- A muscle turns a prosthetic hand 90° one way. This part turns it back when the air is let out.
- Torque: at least 0.15 N m with the hand at rest, and at most 0.7 N m at 90°, where the muscle has only 0.82 N m left.
- Room: 16 mm of height between the fixed disc above and the turning hub's floor below. From 5 mm under the disc downward, this is a ring-shaped space between a greased 22 mm arbor and a 31 mm bore.
- Anchorage: a 2.1 mm hole in the disc, 5.6 mm deep, at (3, 13.5) mm from the axis; another in the hub, 6.8 mm deep, at (−3, 13.5) at rest. Both run parallel to the axis.
- Seen from above, the hub turns anticlockwise from rest.
- Quantity: ten a year, for indoor use.

The space is a flat ring round a shaft, so a torsion coil fits, with both ends bent along the axis into the two holes.

The holes admit wire up to 2.1 mm; I take 1.7 mm. Four turns on a 27 mm mean diameter give 206,000 × 1.7⁴ / (128 × 13.5 × 4) = 249 N mm per radian. Fitted with 50° of preload, the spring gives 0.22 N m at rest and 0.61 N m at 90°, inside both limits.

The model shows the spring fitted and at rest, already wound by those 50°. Coiled to that shape it would give nothing at rest. It must be coiled to a 28 mm mean diameter, with the lower leg 50° further clockwise, seen from above, than drawn.

It is wound left-handed, so the hub's turn winds it up. At 90° the coil shrinks to about 23.7 mm inside and still clears the arbor, which keeps it centred. At rest it is 28.7 mm across and clears the bore by over 1 mm a side. The 2 mm pitch leaves a small gap between turns.

The bending stress at full turn is 32 × 608 / (π × 1.7³) = 1,260 MPa before the curvature's share. That calls for hard spring wire.

The model, in FreeCAD:

```python
"""Wrist spring, drawn as fitted at rest, with its 50° of preload wound in.
The origin is on the axis at the coil's mid-height, 9.4 mm under the disc; z points up."""

import math

import FreeCAD as App
import Part
from FreeCAD import Vector

Z = Vector(0, 0, 1)
WRIST_SPRING = dict(wire=1.7, r=13.5, turns=4, pitch=2, knee=3, legs=(7, 6), free=50)


def rod(d, at, along, length):
    return Part.makeCylinder(d / 2, length, at, along)


def wrist_spring_leg(end):
    """Where the wrist spring's upper (1) or lower (-1) leg stands."""
    return Vector(end * WRIST_SPRING["knee"], WRIST_SPRING["r"], 0)


WRIST_COIL = WRIST_SPRING["turns"] * WRIST_SPRING["pitch"]


def wrist_spring_tip(end):
    return wrist_spring_leg(end) + Z * (end * (WRIST_COIL / 2 + WRIST_SPRING["knee"] + WRIST_SPRING["legs"][end < 0]))


wire, r, knee = (WRIST_SPRING[k] for k in ("wire", "r", "knee"))

turns = Part.makeHelix(WRIST_SPRING["pitch"], WRIST_COIL, r, 0, True)
turns.rotate(Vector(0, 0, 0), Z, 90)
turns.translate(Z * (-WRIST_COIL / 2))

# both ends of the coil lie over each other and run the same way
tangent = Vector(2 * math.pi * r, 0, WRIST_SPRING["pitch"]).normalize()
window = Part.Wire(Part.makeCircle(wire / 2, Vector(0, r, -WRIST_COIL / 2), tangent))
spring = Part.Wire(turns.Edges).makePipeShell([window], True, True)

for end in (1, -1):
    root, onward = Vector(0, r, end * WRIST_COIL / 2), tangent * end
    inward = Z * -end
    bend_start = wrist_spring_leg(end) + Z * (end * (WRIST_COIL / 2 + knee))
    bend_centre = root + Z * (end * knee)
    disc = Part.Face(Part.Wire(Part.makeCircle((wire - 0.02) / 2, bend_start, inward)))
    bend = disc.revolve(bend_centre, Vector(0, 1, 0), 90)
    leg = rod(wire - 0.02, wrist_spring_tip(end), inward, WRIST_SPRING["legs"][end < 0]).fuse(bend)
    spring = spring.fuse(leg)
    spring = spring.fuse(rod(wire - 0.1, root - onward * 0.4, onward, 0.6))

result = spring.removeSplitter()
Part.show(result)
```
